A welding robot's turret is set to zero by eye before a pin gauge goes in, and the fixed base needs a mark for this. The mark sits on a flat, painted cast wall, held by two M3 screws 18 mm apart on a level line; the wall is flat for 22 mm to each side of their midpoint, ends 9 mm above the line, and has a grease plug from 12 mm below it. The matching upright line on the turret passes over that midpoint and ends 38 mm above the screws, about 23 mm further out, in a shop with spatter and dust; 500 a year.

The eye has to carry a line across a gap of more than 30 mm, so the mark must be fine, upright and run right to the plate's top edge. I engrave a tick 0.2 mm wide and 0.3 mm deep, from 2 mm below the screw line to the edge 6 mm above it. It is engraved after the plate is painted, as paint would all but fill so narrow a groove; bare aluminium then shows in it. Being cut in, it can still be found when the paint is dirty.

The plate is 1 mm 5052 aluminium, laser-cut to 28 x 12 mm and painted. That leaves 3 mm to the top of the wall and 6 mm to the grease plug. Two 3.4 mm holes take the screws. Their 5.5 mm heads end 6 mm from the tick, so they don't hide it, and the play in the holes lets the plate be shifted slightly when the axis is first zeroed.

The part in build123d (millimetres):

```python
"""Base zero plate."""

import math
from collections import namedtuple
from build123d import *

UP = (0, 0, 1)
LEFT = (0, 1, 0)
RIGHT = (0, -1, 0)
FRONT = (1, 0, 0)
BACK = (-1, 0, 0)
Hub = namedtuple("Hub", "u v r")
Seat = namedtuple("Seat", "name on d height rough keep fit", defaults=(0, 0, False))
Flat = namedtuple("Flat", "name on long wide height corner", defaults=(8,))
PITCH = {2.5: 0.45, 3: 0.5, 4: 0.7, 5: 0.8, 6: 1, 8: 1.25, 10: 1.5, 12: 1.75}
CLEARANCE = {2.5: 2.9, 3: 3.4, 4: 4.5, 5: 5.5, 6: 6.6, 8: 9, 12: 14}
LEAD_IN = 0.6
STOCK = 2.5  # left on castings where they are machined


def face(way, x=0, y=0, z=0):
    """The plane through a point that looks along way."""
    return Plane(origin=(x, y, z), x_dir=LEFT if way[0] else FRONT, z_dir=way)


def block(u0, u1, v0, v1, r):
    return [(u1, v1, r), (u0, v1, r), (u0, v0, r), (u1, v0, r)]


def outline(shape, inset=0, least=1):
    """A closed wire, anticlockwise through corners (u, v, radius) and round hubs, moved inward by inset."""
    if len(shape) == 1:
        return Wire.make_circle(shape[0].r - inset, face(UP, shape[0].u, shape[0].v))
    nodes = [(Vector(n[0], n[1]), n.r if isinstance(n, Hub) else 0) for n in shape]
    sides = []
    for (a, ra), (b, rb) in zip(nodes, nodes[1:] + nodes[:1]):
        normal = math.atan2((b - a).Y, (b - a).X) - math.acos((ra - rb) / (b - a).length)
        sides.append((normal, a.X * math.cos(normal) + a.Y * math.sin(normal) + ra - inset))
    bends = []
    for node, (a, da), (b, db) in zip(shape, sides[-1:] + sides[:-1], sides):
        turn = (b - a) % math.tau
        if isinstance(node, Hub):
            u, v, r, turn = node.u, node.v, node.r - inset, turn - math.tau * (node.r < 0)
        else:
            turn -= math.tau * (turn > math.pi)
            r = math.copysign(node[2] and max(node[2] - math.copysign(1, turn) * inset, least if turn > 0 else 1), turn)
            u = ((da - r) * math.sin(b) - (db - r) * math.sin(a)) / math.sin(turn)
            v = ((db - r) * math.cos(a) - (da - r) * math.cos(b)) / math.sin(turn)
        bends.append([Vector(u + r * math.cos(t), v + r * math.sin(t)) for t in (a, a + turn / 2, a + turn)])
    edges = []
    for bend, following in zip(bends, bends[1:] + bends[:1]):
        if (bend[0] - bend[2]).length > 1e-6:
            edges.append(Edge.make_three_point_arc(*bend))
        edges.append(Edge.make_line(bend[2], following[0]))
    return Wire(edges)


def prism(shape, on, height, inset=0):
    return Solid.extrude(on * Face(outline(shape, inset)), on.z_dir * height)


def turned(profile, on=Plane.XY):
    """A solid of revolution about the plane's normal, from corners (r, z) or (r, z, radius)."""
    section = Face(outline([(*p, 0)[:3] for p in profile]) if any(len(p) > 2 for p in profile) else Wire.make_polygon(profile))
    return Solid.revolve(Plane.XZ * section, 360, Axis.Z).moved(on.location)


def pilot_drill(holes):
    """Diameter and depth of the drill that goes before a reamer or a tap."""
    if holes.kind == "reamed":
        return holes.d - 0.2, holes.depth + 1
    return holes.d - PITCH[holes.d], max(holes.depth + 3 * PITCH[holes.d], holes.way)


def machine(features):
    """Cuts seats, flats and holes out of the part that is being built."""
    for f in features:
        if isinstance(f, Seat):
            r, k, c = f.d / 2, f.keep / 2, LEAD_IN
            mouth = [(r, f.height - c), (r + c, f.height), (r + c, f.height + STOCK)] if f.fit else [(r, f.height)]
            add(turned([(k, 0), (r, 0), *mouth, (k, mouth[-1][1])], f.on), mode=Mode.SUBTRACT)
        elif isinstance(f, Flat):
            add(prism(block(-f.long / 2, f.long / 2, -f.wide / 2, f.wide / 2, f.corner), f.on, f.height), mode=Mode.SUBTRACT)
        else:
            steps = [*([f.sink] if f.sink else []), (f.d, f.depth), *([pilot_drill(f)] if f.kind in ("tapped", "reamed") else [])]
            wall = [p for (d, depth), top in zip(steps, [0] + [s[1] for s in steps]) for p in ((d / 2, -top), (d / 2, -depth))]
            with Locations(f.on), Locations(*f.spots):
                add(turned([(0, 0), *wall, (0, wall[-1][1])]), mode=Mode.SUBTRACT)


J1_MARK_SPOTS = [(-9, 0), (9, 0)]
Sheet = namedtuple("Sheet", "thick shape holes windows drilled foot tick", defaults=((), (), (), None, None))
TICK_WIDE, TICK_DEEP = 0.2, 0.3
BASE_ZERO_PLATE = Sheet(1, block(-14, 14, -6, 6, 1), [(J1_MARK_SPOTS, CLEARANCE[3])], tick=((0, -2), (0, 6)))


def foot_shape(sizes):
    x0, x1, length = sizes.foot[:3]
    return [(x0, 0, 0), (x1, 0, 0), (x1, length, 4), (x0, length, 4)]


sizes = BASE_ZERO_PLATE

t = sizes.thick
with BuildPart() as part:
    with BuildSketch():
        add(Face(outline(sizes.shape)))
        for spots, d in sizes.holes:
            with Locations(*spots):
                Circle(d / 2, mode=Mode.SUBTRACT)
        for window in sizes.windows:
            add(Face(outline(window)), mode=Mode.SUBTRACT)
    extrude(amount=t, dir=UP)
    if sizes.foot:  # inside radius of one thickness
        x0, x1, _, spots, d = sizes.foot
        with BuildSketch(Plane.XZ):
            Polygon((x0, 0), (x1, 0), (x1, t), (x0, t), align=None)
        revolve(axis=Axis((0, 0, 2 * t), BACK), revolution_arc=90)
        with BuildSketch(face(RIGHT, 0, -t, 2 * t)):
            add(Face(outline(foot_shape(sizes))))
            with Locations(*spots):
                Circle(d / 2, mode=Mode.SUBTRACT)
        extrude(amount=t, dir=RIGHT)
    if sizes.tick:
        add(prism([Hub(*end, TICK_WIDE / 2) for end in sizes.tick], face(UP, z=t - TICK_DEEP), TICK_DEEP), mode=Mode.SUBTRACT)
    machine(sizes.drilled)

result = part.part
```
